The horn of a servo is driven by this part. Heights in mm above the deck, on the shaft's axis:
- a fixed hollow post, 5.8 across, top at 5.8
- a potentiometer blade rising through it to 8.8: 3.0 round with flats 1.6 apart, facing the pinion at neutral. It must follow the angle without play, but carry no side load at neutral.
- a bush, bore 6.06, from 12.0 to 14.5
- case top at 15.9; shaft end at 20.4, with the standard 25-tooth spline, 5.9 over 5.4, and a 2.6 horn screw reaching 5.2 deep.

The driving pinion is 11.4 away: 9 teeth, module 0.7, 25°, shift +0.3, from 3.5 to 8.45, ratio 23:9. Above 8.45 its 14.7 mm wheel overhangs. Near the deck, ribs rise to 1.3, and the first gear's wheel, up to 1.2, comes within 3.6 of the shaft's axis.

Travel ends at ±95° on two case blocks left and right of the pinion's line, 4.6 from the axis, down to 8.5. Stall torque 0.59 N m. 200,000 a year.

I mould wheel, lug, journal and spline as one piece, so no joint has to carry 0.59 N m. At the spline's root, with the screw hole through it, torsion is about 20 MPa, well within glass-filled nylon.

The 23-tooth wheel is 4.85 thick and cored out from below between hub and rim, so the sections stay even. A skirt runs on the post with 0.06 of play, and a 6.0 journal in the bush. A 7.2 collar runs under the bush, with 0.1 of end play there and 0.1 at the post's top.

The blade's socket is 0.14 wide of the flats and 0.4 long of the round, so at neutral the blade floats the way that the mesh pushes and is spared that load. Four small ribs pinch the flats by 0.03 and take out the play in angle.

The stop lug is 3 wide and reaches 7 from the axis. It meets the blocks at about 5.8 mm with 102 N. A single pin gate on the spline's end leaves one weld line, where the melt meets behind the screw hole; its strength is to be tested. The horn seats on that end, and on a plain face the gate's stub would hold it off by about 0.15. So the gate sits in a dimple, 1.0 across and 0.25 deep, which keeps the stub 0.1 below the face. At 1.88 from the axis it just fits between the horn screw's thread and the chamfer, with 0.08 and 0.07 to spare.

The part in CadQuery (millimetres):

```python
"""Output gear. Wheel, stop lug, journal and spline in one moulding; z = 0 is the end of its skirt, 1.6 above the deck. Constants ending in _Z or _TOP count from the case's underside, 22.6 below the deck."""

from math import acos, cos, pi, radians, sin, tan
import cadquery as cq

DRAFT = 0.5
LEAD_IN, INSIDE_R = 0.3, 0.35
GATE_D, GATE_STUB, GATE_DIMPLE_D, GATE_SINK, GATE_R = 0.6, 0.15, 1.0, 0.25, 1.88  # the pin gate tears off below the spline's end, where the horn seats
MESH_4 = dict(module=0.7, pinion=9, wheel=23, centres=11.4, pressure_angle=25, addendum=0.95, shift=0.3, backlash=0.05)
ROOT_CLEARANCE = 0.2  # modules
END_PLAY, FACE_GAP = 0.1, 0.3  # at each thrust face, and between wheels that pass over each other
GEAR_1_Z = 22.8
GEAR_1_FACE = 1.0
GEAR_2_FACE = 1.7
OUTPUT_FACE = 4.65
GEAR_2_Z = GEAR_1_Z + GEAR_1_FACE + FACE_GAP
GEAR_3_Z = GEAR_2_Z + GEAR_2_FACE + FACE_GAP
SPLINE_D, SPLINE_ROOT_D, SPLINE_TEETH, SPLINE_TOP, SPLINE_CHAMFER = 5.9, 5.4, 25, 43.0, 0.5  # 25-tooth servo spline
HORN_PILOT_D = 2.1
OUTPUT_Z, HUB_D, COLLAR_D = 24.2, 8.0, 7.2
WHEEL_Z, WHEEL_TOP, WHEEL_WEB, WHEEL_RIM_D = GEAR_3_Z - 2 * END_PLAY, GEAR_3_Z + OUTPUT_FACE, 1.9, 10.8
LUG_R, LUG_W, LUG_TOP = 7.0, 3.0, 34.2
JOURNAL_D = 6.0
BUSH_H = 2.5
BUSH_Z = 34.6
RUNNING_PLAY = 0.06  # filled with grease, which is all that seals the shaft
SOCKET_PLAY, SOCKET_FLOAT = 0.14, 0.4  # across and along the potentiometer's blade, which takes the angle but not the side load
GRIP_RIB_D, GRIP_RIB_L, GRIP_RIB_PITCH, GRIP_BITE = 0.6, 1.7, 1.7, 0.03  # four short ribs take out its backlash, for a push of 15 N
POST_D = 5.8
POST_TOP = 28.4
POT_SHAFT_D = 3.0
POT_FLATS = 1.6
POT_SOCKET_TOP = 31.8


def turned(*points):
    """A profile of (radius, z) points, revolved about the z axis."""
    return cq.Workplane("XZ").polyline(points).close().revolve(360, (0, 0), (0, 1))


def drafted_pin(d, length):
    """The room of a core pin: d at its tip, widest at z = 0, with a lead-in there."""
    mouth = d / 2 + length * tan(radians(DRAFT))
    return turned((0, 0), (mouth + LEAD_IN / 2, 0), (mouth, LEAD_IN), (d / 2, length), (0, length))


def ring_recess(inner_d, outer_d, depth):
    """A drafted ring that cores a wheel out between hub and rim, open at z = 0."""
    lean = depth * tan(radians(2))
    ring = turned((inner_d / 2, 0), (outer_d / 2, 0), (outer_d / 2 - lean, depth), (inner_d / 2 + lean, depth))
    return ring.faces(">Z").edges("%CIRCLE").fillet(INSIDE_R)


def involute(angle):
    return tan(angle) - angle


def gear_outline(mesh, teeth, shift, thinning, phase):
    """An involute spur gear with one tooth centred on the angle phase. Each root is one full radius, tangent to both flanks."""
    module = mesh["module"]
    angle, pitch_r, step = radians(mesh["pressure_angle"]), module * teeth / 2, 2 * pi / teeth
    base_r, tip_r = pitch_r * cos(angle), pitch_r + module * (shift + mesh["addendum"])
    root_r = pitch_r + module * (shift - mesh["addendum"] - ROOT_CLEARANCE)

    def roll(r):
        return acos(min(base_r / r, 1))

    def half(r):
        return (pi / 2 + 2 * shift * tan(angle) - thinning / module) / teeth + involute(angle) - involute(roll(r))

    def at(r, a):
        return (r * cos(a), r * sin(a))

    foot_r = pitch_r  # where flank and root radius meet
    for _ in range(12):
        gap = step / 2 - half(foot_r)
        foot_r += root_r - foot_r * (cos(roll(foot_r)) - sin(gap)) / cos(roll(foot_r) + gap)
    radii = [foot_r + (tip_r - foot_r) * f for f in (0, 0.1, 0.35, 0.65, 1)]

    outline = cq.Workplane("XY").moveTo(*at(foot_r, radians(phase) - half(foot_r)))
    for k in range(teeth):
        mid = radians(phase) + k * step
        outline = (
            outline.spline([at(r, mid - half(r)) for r in radii[1:]], includeCurrent=True)
            .threePointArc(at(tip_r, mid), at(tip_r, mid + half(tip_r)))
            .spline([at(r, mid + half(r)) for r in radii[-2::-1]], includeCurrent=True)
            .threePointArc(at(root_r, mid + step / 2), at(foot_r, mid + step - half(foot_r)))
        )
    return outline.close()


def wheel_outline(mesh, facing):
    """The large gear of a mesh, with a tooth toward its pinion."""
    angle, teeth = radians(mesh["pressure_angle"]), mesh["pinion"] + mesh["wheel"]
    working = acos(mesh["module"] * teeth / 2 * cos(angle) / mesh["centres"])
    both_shifts = teeth * (involute(working) - involute(angle)) / (2 * tan(angle))
    return gear_outline(mesh, mesh["wheel"], both_shifts - mesh["shift"], mesh["backlash"], facing)


def spline_outline():
    """The 25-tooth servo spline, with round crests and roots."""
    step, mid_r = 2 * pi / SPLINE_TEETH, (SPLINE_D + SPLINE_ROOT_D) / 4

    def at(r, a):
        return (r * cos(a), r * sin(a))

    outline = cq.Workplane("XY").moveTo(*at(mid_r, -step / 4))
    for k in range(SPLINE_TEETH):
        for d, angle in ((SPLINE_D, k * step), (SPLINE_ROOT_D, (k + 0.5) * step)):
            outline = outline.threePointArc(at(d / 2, angle), at(mid_r, angle + step / 4))
    return outline.close()


def flatted_outline(across=0.0, along=0.0):
    """The potentiometer shaft's blade. At neutral its flats lie along y, the way that the last mesh pushes."""
    return cq.Sketch().circle((POT_SHAFT_D + along) / 2).rect(POT_FLATS + across, 2 * POT_SHAFT_D, mode="i")


wheel, wheel_top, shoulder, spline, top, post, socket = (z - OUTPUT_Z for z in (WHEEL_Z, WHEEL_TOP, BUSH_Z - END_PLAY, BUSH_Z + BUSH_H - END_PLAY, SPLINE_TOP, POST_TOP + END_PLAY, POT_SOCKET_TOP))
web = wheel_top - WHEEL_WEB

splined_end = (
    spline_outline()
    .extrude(top - spline)
    .translate((0, 0, spline))
    .cut(turned((SPLINE_D / 2 + SPLINE_CHAMFER, top - 2 * SPLINE_CHAMFER), (SPLINE_D / 2 + SPLINE_CHAMFER, top), (SPLINE_D / 2 - SPLINE_CHAMFER, top)))
)
toothed_wheel = (
    wheel_outline(MESH_4, 0)
    .extrude(wheel_top - wheel)
    .cut(ring_recess(HUB_D, WHEEL_RIM_D, web - wheel))
    .translate((0, 0, wheel))
)
hub = turned(
    (0, 0),
    (HUB_D / 2 - 0.05, 0),
    (HUB_D / 2, wheel),
    (HUB_D / 2, wheel_top),
    (COLLAR_D / 2, wheel_top),
    (COLLAR_D / 2 - 0.05, shoulder),
    (JOURNAL_D / 2, shoulder),
    (JOURNAL_D / 2, spline),
    (0, spline),
)
lug = cq.Workplane("XY", origin=(-LUG_R, 0, wheel_top)).box(LUG_R, LUG_W, LUG_TOP - WHEEL_TOP, centered=(False, True, False))
gear = hub.union(toothed_wheel).union(splined_end).union(lug)

gear = gear.cut(drafted_pin(POST_D + RUNNING_PLAY, post))
gear = gear.cut(cq.Workplane("XY", origin=(0, 0, post)).placeSketch(flatted_outline(SOCKET_PLAY, SOCKET_FLOAT)).extrude(socket - post))
gear = gear.union(
    cq.Workplane("XY", origin=(0, 0, socket - GRIP_RIB_L))
    .rarray(POT_FLATS - GRIP_BITE + GRIP_RIB_D, GRIP_RIB_PITCH, 2, 2)
    .circle(GRIP_RIB_D / 2)
    .extrude(GRIP_RIB_L)
)
gear = gear.cut(drafted_pin(HORN_PILOT_D - 0.15, top - socket).rotate((0, 0, 0), (1, 0, 0), 180).translate((0, 0, top)))

# a dimple round the stub of the gate
dimple = cq.Solid.makeCone(GATE_DIMPLE_D / 2 - 0.05, GATE_DIMPLE_D / 2, GATE_SINK, cq.Vector(GATE_R, 0, top - GATE_SINK))
stub = cq.Workplane("XY", origin=(GATE_R, 0, top - GATE_SINK)).circle(GATE_D / 2).extrude(GATE_STUB)
gear = gear.cut(cq.Workplane(obj=dimple)).union(stub)

result = gear
```
